This is the fixed half of a clamp that holds a nutrunner's round 40 mm head, often oily, against 220 Nm. Datum is the tool's vertical axis at mid-thickness. A horizontal wrist pin crosses the arm 80 mm behind it. The body turns there in a fork slot 28.2 mm wide, open to at least 18 mm behind the pin, on two bushes of 16 mm outside with 1 mm flanges. A removable cap in front is drawn up by two M10 screws, 39 mm to each side, with about 39 kN each. The arm and 4 kg tool hang from an M6 eye bolt in this body, and the arm still hangs there while the cap is off. The wrist sees 207 Nm at each of 1,000 daily tightenings. Plan for 150 a year.

High screw loads and repeated bending lead to 7075-T6, milled from solid and anodised. The body is 30 mm thick.

A neck 26 mm wide fits the slot with both bush flanges and 0.2 mm of play. Its end is rounded to 15 mm about the pin, which leaves at least 3 mm behind it. The 16 mm bush bore leaves 7 mm above and below it. This is the body's weakest place in fatigue and must be tested.

The face stops 0.5 mm short of the tool axis, so the cap has room to draw up. The bore is eased by 0.3 mm at its crown, within 45° of the screws' line. The head then wedges on two flanks, which raises the grip.

The M10 threads are 21 mm deep. The eye thread lies 31 mm back and 32 mm aside, just past the ends of the M10 drillings. The wrist turns freely and the arm rolls freely, so both offsets count: √(31² + 32²) = 44.6 mm. With about 4.7 kg of tool and clamp, that costs the hand about 4.7 x 9.81 x 0.0446 = 2.1 Nm to keep the tool upright.

CAD program (CadQuery, mm):

```python
"""Clamp body."""

import math
import cadquery as cq

WRIST_X = 670
TOOL_X = 750
LEAD = 0.5  # lead-in chamfer
PITCHES = {3: 0.5, 4: 0.7, 6: 1, 8: 1.25, 10: 1.5}
CORES = {3: 2.5, 4: 3.3, 6: 5, 8: 6.8, 10: 8.5}
WRIST_BUSH_OD = 16
CLAMP_D, CLAMP_W, CLAMP_T, CLAMP_BORE, CLAMP_GAP, CLAMP_EDGE = 108, 100, 30, 40, 1, 1.5
NECK_W, NECK_R = 26, 6.5
NECK_L = TOOL_X - WRIST_X
CROWN_ANGLE, CROWN_EASE = 45, 0.3
CLAMP_SCREW = 10
CLAMP_SCREW_Y = 39
CLAMP_THREAD_L = 21
EYE_THREAD, EYE_THREAD_L, EYE_SPOT = 6, 14, (-31, -32)  # the arm hangs by this thread: it takes the rigger's M6 eye bolt, DIN 580, 75 kg


def drill_depth(size, length):
    return length + 3 * PITCHES[size]


def tool_bore():
    """Cut to suit the nutrunner's head, and eased at the crown on that side."""
    r, flank = CLAMP_BORE / 2, math.radians(CROWN_ANGLE)
    x, y = -r * math.cos(flank), r * math.sin(flank)
    return (
        cq.Workplane("XY")
        .moveTo(x, -y)
        .threePointArc((-r - CROWN_EASE, 0), (x, y))
        .threePointArc((r, 0), (x, -y))
        .close()
        .extrude(CLAMP_T, both=True)
    )


def clamp_half():
    neck = cq.Workplane("XY", origin=(-NECK_L - CLAMP_T / 2, 0, 0)).box(
        NECK_L + CLAMP_T / 2, NECK_W, CLAMP_T, centered=(False, True, True)
    )
    limits = cq.Workplane("XY", origin=(-CLAMP_GAP / 2 - CLAMP_D, 0, 0)).box(
        CLAMP_D, CLAMP_W, CLAMP_D, centered=(False, True, True)
    )
    neck_corners = cq.selectors.BoxSelector(
        (-CLAMP_D / 2, -NECK_W / 2 - 1, -1), (-CLAMP_GAP, NECK_W / 2 + 1, 1)
    )
    return (
        cq.Workplane("XY")
        .circle(CLAMP_D / 2)
        .extrude(CLAMP_T / 2, both=True)
        .union(neck)
        .intersect(limits)
        .edges("|Z")
        .edges(neck_corners)
        .fillet(NECK_R)
        .faces("|Z")
        .edges("not(<X or >X)")
        .chamfer(CLAMP_EDGE)
        .faces(">X")
        .edges("|Y")
        .chamfer(LEAD)
        .cut(tool_bore())
    )


wrist = cq.Workplane("XZ", origin=(-NECK_L, 0, 0))
neck_end = (
    wrist.moveTo(0, CLAMP_T / 2)
    .threePointArc((-CLAMP_T / 2, 0), (0, -CLAMP_T / 2))
    .lineTo(0, -CLAMP_T)
    .lineTo(-CLAMP_T, -CLAMP_T)
    .lineTo(-CLAMP_T, CLAMP_T)
    .lineTo(0, CLAMP_T)
    .close()
    .extrude(NECK_W, both=True)
)
wrist_bore = wrist.circle(WRIST_BUSH_OD / 2).extrude(NECK_W, both=True)
wrist_rims = cq.selectors.BoxSelector((-NECK_L - 1, -NECK_W, -1), (-NECK_L + 1, NECK_W, 1))

body = clamp_half().cut(neck_end).cut(wrist_bore).edges(wrist_rims).chamfer(LEAD)

body = (
    body.copyWorkplane(cq.Workplane("YZ", origin=(-CLAMP_GAP / 2, 0, 0)))
    .pushPoints([(-CLAMP_SCREW_Y, 0), (CLAMP_SCREW_Y, 0)])
    .cboreHole(CORES[CLAMP_SCREW], CLAMP_SCREW, CLAMP_THREAD_L, drill_depth(CLAMP_SCREW, CLAMP_THREAD_L))
)

body = (
    body.copyWorkplane(cq.Workplane("XY", origin=(0, 0, CLAMP_T / 2)))
    .pushPoints([EYE_SPOT])
    .cboreHole(CORES[EYE_THREAD], EYE_THREAD, EYE_THREAD_L)
)

result = body
```
